Where a robot's neck comes out of its deck there is a gap with a foam seal in it. A trim ring is to cover both, 2,000 times a year.

Datum: the deck's surface, at the neck's axis.

- The deck is a 2.5 mm plastic cover sloping 10 degrees; its underside can be reached before assembly.
- The neck is upright, 46 mm across, and passes through with the cover as it is lowered.
- The deck's hole is 48 mm wide. On its left and right, 28 mm from the axis, the deck has a 2.8 mm hole for a screw.
- The seal lies on the deck: 60 mm across, 4 mm thick. It leaves a free notch 5.6 mm wide on the left and right, 28 mm from the axis.
- No visible screws; nothing for a cleaning cloth to catch on.
- Load: a hand resting on it.

The ring lies along the deck, while the neck passes at 10 degrees to it. Its opening is therefore an ellipse, placed where the neck crosses the ring's top wall, with 0.4 mm of play at the sides. A round hole with room at front and back would show a wider gap at the sides.

It is an ABS moulding, 72 mm across at the foot, 62 mm at the top and 8 mm high. The slope gives draft, sheds water and lets a cloth slide over; the top edge is rounded to 2 mm. Walls are 1.5 mm, which leaves 6.5 mm of height inside for the 4 mm seal.

Two bosses, 28 mm out on either side, stand in the seal's notches and reach down to the deck. They take 2.2 mm thread-forming screws from below the cover, so nothing shows. They also carry a hand's weight straight to the deck, past the foam.

The model, in build123d:

```python
"""Neck collar. z = 0 is the deck's surface, and z stands square to it; the neck's axis crosses it at y = 109.7."""

from functools import cache
from math import cos, radians, tan
from build123d import *

SIDES = (1, -1)  # left, right; the front is -y
UP = (Align.CENTER, Align.CENTER, Align.MIN)


def pair(*spots):
    """Each spot, and its mirror image on the right."""
    return [(side * x, *rest) for x, *rest in spots for side in SIDES]


def slope(angle):
    return tan(radians(angle))


RIB = 1.5
GAP = 0.4
DRAFT = 1
TINY_BOSS_D = 4.8
TINY_PILOT_D = 1.7
DECK_SLOPE = 10
NECK_Y = 108
NECK_D = 46
COLLAR_D, COLLAR_TOP_D, COLLAR_H = 72, 62, 8
NECK_ON_DECK = NECK_Y / cos(radians(DECK_SLOPE))
COLLAR_SCREWS = pair((28, NECK_ON_DECK))


def taper(d, height, draft=DRAFT / 2):
    """A boss that stands on z = 0, with d at its free end."""
    return Solid.make_cone(d / 2 + height * slope(draft), d / 2, height)


def hanging(spots, z):
    """Places at height z whose own z points down."""
    return [Pos(x, y, z) * Rot(180, 0, 0) for x, y in spots]


@cache
def collar_form(inset=0):
    with BuildPart() as form:
        with Locations((0, NECK_ON_DECK)):
            Cone(COLLAR_D / 2 + 1 - 1.2 * inset, COLLAR_TOP_D / 2 - 0.6 * inset, COLLAR_H - inset, align=UP)
            Cylinder(COLLAR_D / 2 - inset, COLLAR_H, align=UP, mode=Mode.INTERSECT)
    return form.part


def neck_opening(gap):
    """The neck's way through deck cover and collar, which slope against it."""
    with BuildSketch() as sketch:
        with Locations((0, NECK_ON_DECK)):
            Ellipse(NECK_D / 2 + gap, NECK_D / 2 / cos(radians(DECK_SLOPE)) + gap + 0.2)
    return sketch.face()


with BuildPart() as collar:
    add(collar_form())
    fillet(collar.faces().sort_by(Axis.Z)[-1].edges(), 2)
    with BuildPart(mode=Mode.SUBTRACT):
        add(collar_form(RIB))
        with Locations(hanging(COLLAR_SCREWS, COLLAR_H)):
            add(taper(TINY_BOSS_D, COLLAR_H), mode=Mode.SUBTRACT)
    with Locations(COLLAR_SCREWS):
        Cylinder(TINY_PILOT_D / 2, COLLAR_H - RIB, align=UP, mode=Mode.SUBTRACT)
    extrude(Pos(0, (COLLAR_H - RIB / 2) * slope(DECK_SLOPE)) * neck_opening(GAP), COLLAR_H, mode=Mode.SUBTRACT)

result = collar.part
```
